A tension spring carries part of the weight of a vertical slide, and this post holds its upper, fixed end. It stands square on an aluminium wall 8 mm thick, and the spring's hook, of 2 mm wire, must sit 37.5 mm from that wall and not wander along the post. The pull runs parallel to the wall and changes between 8 and 53 N with every stroke. A cover lies 51 mm from the wall, and an end cap 8 mm from the post's axis. The post must be fitted from the front with a common spanner. 400 a year are needed, for dry indoor use.

I turn it from 8 mm hexagon bar in free-cutting steel. The bar's flats serve the spanner, so nothing has to be milled. The corners reach 4.6 mm from the axis and clear the cap. It ends at 41 mm, 10 under the cover.

The hook lies in a neck 2.5 wide and 5.5 across, centred at 37.5. This leaves 0.5 mm of play for the wire and a shoulder on each side.

The stud is M5, 7.5 long, so it stays within the wall. The moment at the wall is 53 x 37.5 = 1,990 N mm. Alone, the 3.8 mm thread relief would see about 370 MPa, close to yield. The shoulder must therefore stay pressed to the wall, which takes about 1,430 N. Tightening to 2 N m gives roughly 2,000 N, and thread locker keeps it. The steel is blackened against rust.

The model, in CadQuery:

```python
"""Spring post long. . The spring's hook lies in the neck, reach above the shoulder."""

import math
import cadquery as cq


def pair(pitch, middle=0):
    return (middle - pitch / 2, middle + pitch / 2)


PITCH = {3: 0.5, 4: 0.7, 5: 0.8, 6: 1, 8: 1.25, 10: 1.5, 12: 1.75}
SPRING_W = 37.5
STUD_D, STUD_THREAD, STUD_L, STUD_NECK, STUD_NECK_W = 8, (5, PITCH[5]), 7.5, 5.5, 2.5


def oblong(a, b):
    return [(a[0], b[0]), (a[1], b[0]), (a[1], b[1]), (a[0], b[1])]


def turned(profile):
    """A profile of (radius, z) revolved about Z."""
    return cq.Workplane("XZ").polyline(profile).close().revolve(360, (0, 0, 0), (0, 1, 0))


def relief(thread):
    """Diameter and width of the groove in which a thread ends."""
    return round(thread[0] - 1.5 * thread[1], 1), math.ceil(1.5 * thread[1])


def threaded_end(thread, shoulder, tip):
    """Profile of a male thread from its tip to its shoulder, with a lead-in and a relief."""
    r, lead, (root, width) = thread[0] / 2, math.copysign(round(thread[1] / 2, 1), shoulder - tip), relief(thread)
    start = shoulder - math.copysign(width, lead)
    return [(r - abs(lead), tip), (r, tip + lead), (r, start), (root / 2, start), (root / 2, shoulder)]


reach = SPRING_W

(low, high), top = pair(STUD_NECK_W, reach), reach + 3.5
post = (
    cq.Workplane("XY")
    .polygon(6, STUD_D / math.cos(math.pi / 6))
    .extrude(top)
    .cut(turned(oblong((STUD_NECK / 2, STUD_D), (low, high))))
    .union(turned([(0, -STUD_L), *threaded_end(STUD_THREAD, 0, -STUD_L), (0, 0)]))
)

result = post
```
